This part closes the left end of a steel box, 600 x 400 x 200 mm, that one fitter lifts onto busbar trunking. Depths run back from the door's front face, heights up from the box's bottom.
- Meet a folded shell of 1.52 mm steel along the back, top and bottom, tight to IP55. Resist a 5 J blow.
- Carry the shell's door frame across this end. Its sealing edge stands 5.7 mm deep and 22 mm in from the outside, against a 6 mm foam gasket on the door's 1.52 mm skin.
- Two lock cams, 18 mm wide, at heights 50 and 350, slide in at 23.5 mm deep and reach to 9 mm from the outside. Each pulls forward with about 100 N.
- A carrying handle (250 N) has M5 screws at 124 mm deep, heights 150 and 250.
- A frame inside takes 4 mm rivets at (57, 128), (57, 352) and (187, 128), and an M5 earth screw at (187, 352).
- Keep it light. 2,000 a year.

The wall has to shut the box's end, carry the door seal across it and give the lock cams something to pull on. One laser-cut and folded sheet of 1.52 mm DC01 steel does all three. A 2 mm sheet would add about 0.3 kg here (0.083 m² x 0.48 mm).

The front edge folds inward into a 22 mm rim, then forward into a lip that ends 5.7 mm behind the door's face. That leaves 4.2 mm for the 6 mm foam, a squeeze of 30%. The cams overlap the back of the rim by 13 mm, and the lip stiffens it where they pull. The rim's corners are mitred to meet the shell's.

The back, top and bottom edges stop halfway across the shell's sheet. This leaves a step of 0.76 mm along each seam for the weld. The rivet holes are 4.1 mm and the M5 holes 5.5 mm. The wall is powder coated after welding, with its cut edges brushed first. A 20 mm circle round the earth screw's hole, on the inside where the frame bears, is masked before coating. With powder there, the frame would have no bare steel to bond to and could be left unearthed.

CAD program (OpenSCAD, mm):

```openscad
// Left wall.

$fn = 96;

T = 1.52;
BEND = 2 * T;
CLEAR_5 = 5.5;
H = 400;
D = 200;
RIM_Y = 22;
RIM = 22;
SEAL_T = 6;
SQUEEZE = 0.3;
LIP_Y = T + SEAL_T * (1 - SQUEEZE);
MITRE = [[BEND, BEND], [RIM - BEND, RIM - BEND], [RIM - BEND, RIM]];
BOW_SPAN = 100;
BOW_Y = 124;
WALL_RIVETS = [[57, 352], [57, 128], [187, 128]];
BOND_SCREW = [187, 352];  // mask a 20 mm circle round it, inside, before coating
eps = 0.01;

function arc(centre, r, from, to) =
    let (n = $fn / 4)
    [for (i = [0:n]) let (a = from + (to - from) * i / n) centre + r * [cos(a), sin(a)]];

// The bent sheet's section: wall, rim and lip, with inside radius T.
module section() {
    wall_bend = [BEND, RIM_Y + BEND];
    lip_bend = [RIM - BEND, RIM_Y + T - BEND];
    polygon(concat(
        [[0, D - T / 2]],
        arc(wall_bend, BEND, 180, 270),
        arc(lip_bend, T, 90, 0),
        [[RIM - T, LIP_Y], [RIM, LIP_Y]],
        arc(lip_bend, BEND, 0, 90),
        arc(wall_bend, T, 270, 180),
        [[T, D - T / 2]]
    ));
}

module corner_cut() {
    polygon(concat(
        [[-eps, 0], [-eps, BEND]],
        MITRE,
        [[RIM + eps, RIM], [RIM + eps, 0]]
    ));
}

module end_wall() {
    difference() {
        translate([0, 0, T / 2])
            linear_extrude(H - T)
                section();
        translate([0, RIM_Y + BEND, 0])
            rotate([90, 0, 0])
                linear_extrude(RIM_Y + BEND) {
                    corner_cut();
                    translate([0, H]) mirror([0, 1]) corner_cut();
                }
    }
}

module left_wall_holes() {
    for (p = WALL_RIVETS)
        translate(p) circle(d = 4.1);
    for (p = [BOND_SCREW, [BOW_Y, (H - BOW_SPAN) / 2], [BOW_Y, (H + BOW_SPAN) / 2]])
        translate(p) circle(d = CLEAR_5);
}

difference() {
    end_wall();
    translate([-eps, 0, 0])
        rotate([90, 0, 90])
            linear_extrude(T + 2 * eps)
                left_wall_holes();
}
```
